- Holds the battery of a small robot, which staff change without tools from the robot's left.
- Datum: midway between the hip axes; x right, y front, z up, in mm.
- Pack: soft pouch 86 × 22 × 34 (x, y, z), 125 g, centred on x −2, y 5. It must touch no bare metal: 1 mm felt strips, 80 × 18, line it on four sides, and 3 mm foam its right end.
- Stands on the pelvis, top face z 31.5, which has 3.4 holes at x ±9, y 5.
- A 10 mm strap is anchored behind the pack at x −18, z 48.5 by an M3 thread and drawn round the pack's left end.
- Room: fuse holder in front from y 19; regulator above from z 73, and under it leads from z 70; nuts behind up to y −14, and the ends of their screws up to y −12.5.
- The robot may be carried at any angle.
- 200 a year.

The pack weighs 1.2 N, so strength decides nothing and room decides a lot. In 1 mm aluminium 5052, laser cut and bent, the front wall ends at y 18.4, which leaves 0.6 mm to the fuse holder. Sheet of 1.5 mm would leave 0.1 mm.

Floor, front wall and roof wrap the pack. Inside the felt it has 0.8 mm of play in width and 0.4 mm in height. The rear wall is only 22 mm high, enough for an 18 mm felt strip above the bend and for the strap's stud. The roof is carried by the front wall alone.

At the right an end stop stands at x 44, where pack and foam end. At the left the tray stops 5 mm short of the pack, so that fingers can grip it and the strap presses on the pack's end. On its way there the strap turns by some 40° round the left edge of the rear wall, which would fray it as cut: both corners of that edge must be rounded by 0.3 mm. So must the left edges of floor, front wall and roof, past which the soft pouch is pushed in, and the rear edge of the roof, whose top at z 69.9 lies only 0.1 mm under the leads. Three 3 mm holes take pressed studs, two down into the pelvis and one for the strap.

The model, in CadQuery:

```python
"""Battery tray. The pack slides in from the left up to the end stop, and stands proud for the fingers and for its strap"""

import math

import cadquery as cq

T = 1.5
T_COVER = 1.0
T_FOAM = 3.0
T_FELT = 1.0
STUD_HOLE = 3.0
LEG_FORK_H = 30
BATTERY = (86, 22, 34)
BATTERY_X = -2
BATTERY_Y = 5
PACK_PROUD = 5
TRAY_PLAY = 0.4
TRAY_LIP = 22
TRAY_STUD_X = 9
BELT_Z = 48.5
BELT_STUD_X = -18
X, Y, Z = cq.Vector(1, 0, 0), cq.Vector(0, 1, 0), cq.Vector(0, 0, 1)
TRAY_STUDS = [(a * TRAY_STUD_X, BATTERY_Y) for a in (1, -1)]
TRAY_FLOOR = LEG_FORK_H + T + T_COVER
TRAY_ROOF, TRAY_HALF = TRAY_FLOOR + BATTERY[2] + 2 * T_FELT + TRAY_PLAY, BATTERY[1] / 2 + T_FELT + TRAY_PLAY
PACK_END, TRAY_STOP = BATTERY_X - BATTERY[0] / 2, BATTERY_X + BATTERY[0] / 2 + T_FOAM
TRAY_MOUTH = PACK_END + PACK_PROUD
TRAY_END = PACK_END + BATTERY[0]


def bend(corner, leg_a, leg_b, length, t):
    """A right-angled bend. corner is the middle of the line where the inner faces would meet, and the legs leave it."""
    inner, outer = t - t * math.sqrt(0.5), t - 2 * t * math.sqrt(0.5)
    return (
        cq.Workplane(cq.Plane(origin=corner, xDir=leg_a, normal=leg_a.cross(leg_b)))
        .moveTo(t, 0)
        .threePointArc((inner, inner), (0, t))
        .lineTo(-t, t)
        .threePointArc((outer, outer), (t, -t))
        .close()
        .extrude(length / 2, both=True)
    )


t, half, middle, length = T_COVER, TRAY_HALF, (TRAY_MOUTH + TRAY_END) / 2, TRAY_END - TRAY_MOUTH
rear, front = BATTERY_Y - half, BATTERY_Y + half
width, height = 2 * (half - t), TRAY_ROOF - TRAY_FLOOR - 2 * t

floor = (
    cq.Workplane("XY", origin=(0, 0, TRAY_FLOOR))
    .moveTo((TRAY_MOUTH + TRAY_STOP - t) / 2, BATTERY_Y)
    .rect(TRAY_STOP - t - TRAY_MOUTH, width)
    .pushPoints(TRAY_STUDS)
    .circle(STUD_HOLE / 2)
    .extrude(-t)
)
roof = (
    cq.Workplane("XY", origin=(middle, BATTERY_Y, TRAY_ROOF))
    .rect(length, width)
    .extrude(t)
    .edges("|Z and <Y")
    .fillet(2)
)
rear_wall = (
    cq.Workplane("XZ", origin=(middle, rear, TRAY_FLOOR + t))
    .rect(length, TRAY_LIP - t, centered=(True, False))
    .extrude(t)
    .edges("|Y and >Z")
    .fillet(1)
    .cut(cq.Workplane("XZ", origin=(BELT_STUD_X, rear, BELT_Z)).circle(STUD_HOLE / 2).extrude(t))
)
front_wall = (
    cq.Workplane("XZ", origin=(middle, front, TRAY_FLOOR + t))
    .rect(length, height, centered=(True, False))
    .extrude(-t)
)
end_stop = (
    cq.Workplane("YZ", origin=(TRAY_STOP, BATTERY_Y, TRAY_FLOOR + t))
    .rect(width, height, centered=(True, False))
    .extrude(t)
    .edges("|X and >Z")
    .fillet(2)
)

result = (
    floor
    .union(bend((middle, rear, TRAY_FLOOR), Y, Z, length, t))
    .union(rear_wall)
    .union(bend((middle, front, TRAY_FLOOR), -Y, Z, length, t))
    .union(front_wall)
    .union(bend((middle, front, TRAY_ROOF), -Y, -Z, length, t))
    .union(roof)
    .union(bend((TRAY_STOP, BATTERY_Y, TRAY_FLOOR), -X, Z, width, t))
    .union(end_stop)
)
```
